Nineteen flat passages carry a compressor's oil through a brazed aluminium cooler, 740 mm from end to end, between layers of air fins 95 mm deep. Design one passage for 13 bar and 110 °C. It holds folded inserts 2.9 mm high and 79.8 mm wide, which slide in and are then brazed to both flats, tying them together every 1.5 mm. At each end a header is welded on; its opening is 83 mm high, with lips 6 mm thick above and below that must be welded right through onto the passage's end. With 300 coolers a year, 5,700 are needed.

An extrusion gives a closed passage with no seam to leak, and lets the wall be thick only where it must be. The section is 95 x 6 mm with a bore of 83 x 3 mm. That leaves 0.1 mm for the insert to slide, and the 1 mm corner radii leave 81 mm of flat for its 79.8. The two noses are 6 mm thick, like the header's lips, so the weld joins equal metal. The flats are 1.5 mm. Alone they would fail: over 83 mm, 13 bar bends them to 1.3 × 83² / (2 × 1.5²), nearly 2,000 MPa. Tied every 1.5 mm they hardly bend, so the brazing of the inserts is part of the strength. The bar is simply sawn to 740 mm.

The model, in build123d:

```python
"""Oil tube."""

from functools import cache
from build123d import *

CORE_L = 740
CORE_H = 95
OIL_TUBE = 6
OIL_WALL = 1.5
HEADER_LIP = 6
TUBE_ROUND = 1  # in a tube's bore, between its flat walls and its noses
CUT = Mode.SUBTRACT


@cache
def make_cooler_tube(height, wall):
    """A flat extrusion. Its noses are as thick as the headers' lips, which are welded through onto them."""
    with BuildPart() as tube:
        with BuildSketch(Plane.YZ):
            with Locations((height / 2, CORE_H / 2)):
                Rectangle(height, CORE_H)
                RectangleRounded(height - 2 * wall, CORE_H - 2 * HEADER_LIP, TUBE_ROUND, mode=CUT)
        extrude(amount=CORE_L / 2, both=True)
    return tube.part


result = make_cooler_tube(OIL_TUBE, OIL_WALL)
```
